A gear in a reversing drive needs a fixed axle between two steel plates.

- Plates: 2.5 mm thick, inner faces 17 mm apart, each with a reamed 4 mm hole. The rear plate is built up first, and the front one is lowered on last.
- Gear: oil-filled sintered steel, bore 5 mm, 14.1 mm long. Its lower face must run at 1.7 mm above the rear plate, with 0.2 mm free below it.
- A washer 1 mm thick, bore 5.05 mm, lies between gear and front plate.
- Tooth forces at peak: 237 N at 6.3 mm and 92 N at 13.3 mm above the rear plate.
- 178 rpm; greased once.
- 10,000 a year.

The axle must stay in the rear plate while the gears are stacked, yet let the front plate drop on. So its two ends differ: 4.02 mm at the rear, a press fit, and 3.98 mm at the front, a slip fit.

A collar 8 mm across and 1.5 mm high sits on the rear plate. It stops the pressing and carries the gear's lower face with 0.2 mm free. Above it the running track is 4.95 mm, for 0.05 mm of play, and passes through the washer to end 0.1 mm short of the front plate.

If both tooth forces pulled the same way, the bending moment would be about 1.27 N m, or 107 MPa in the track.

Wear matters more than strength, because a sintered bore turns on it. I turn it from 16MnCr5, case-harden it and grind the fits.

The model, in OpenSCAD:

```openscad
// Spindle.

$fn = 96;

PRESS = 0.02;
RUNNING_PLAY = 0.05;
FLANGE_BUSH_T = 1;
PLATE_GAP = 17;
END_FLOAT = 0.4;
NECK_H = 0.5;
CLUSTER = [FLANGE_BUSH_T + END_FLOAT / 2, PLATE_GAP - FLANGE_BUSH_T - END_FLOAT / 2];  // heights above the rear plate: the gear's lower face lies NECK_H above the first, its upper face at the second
NECK_D = 8;
BORE_LEAD_IN = 0.3;
// held in both plates; the gear runs on it
SPINDLE_D = 5;
SPINDLE_END_D = 4;
SPINDLE_END_L = 2.3;
SPINDLE_COLLAR = CLUSTER[0] + NECK_H - END_FLOAT / 2;
SPINDLE_STEP = PLATE_GAP - 0.1;

// The lower end is pressed into the rear plate, the upper one slips into the front plate.
module spindle() {
    tight = (SPINDLE_END_D + PRESS) / 2;
    slip = (SPINDLE_END_D - PRESS) / 2;
    track = (SPINDLE_D - RUNNING_PLAY) / 2;
    tip = PLATE_GAP + SPINDLE_END_L;

    // A half section (radius, z) to revolve about z.
    rotate_extrude()
        polygon([
            [0, -SPINDLE_END_L],
            [tight - BORE_LEAD_IN, -SPINDLE_END_L],
            [tight, BORE_LEAD_IN - SPINDLE_END_L],
            [tight, 0],
            [NECK_D / 2, 0],
            [NECK_D / 2, SPINDLE_COLLAR],
            [track, SPINDLE_COLLAR],
            [track, SPINDLE_STEP - 0.2],
            [track - 0.2, SPINDLE_STEP],
            [slip, SPINDLE_STEP],
            [slip, tip - BORE_LEAD_IN],
            [slip - BORE_LEAD_IN, tip],
            [0, tip]
        ]);
}

spindle();
```
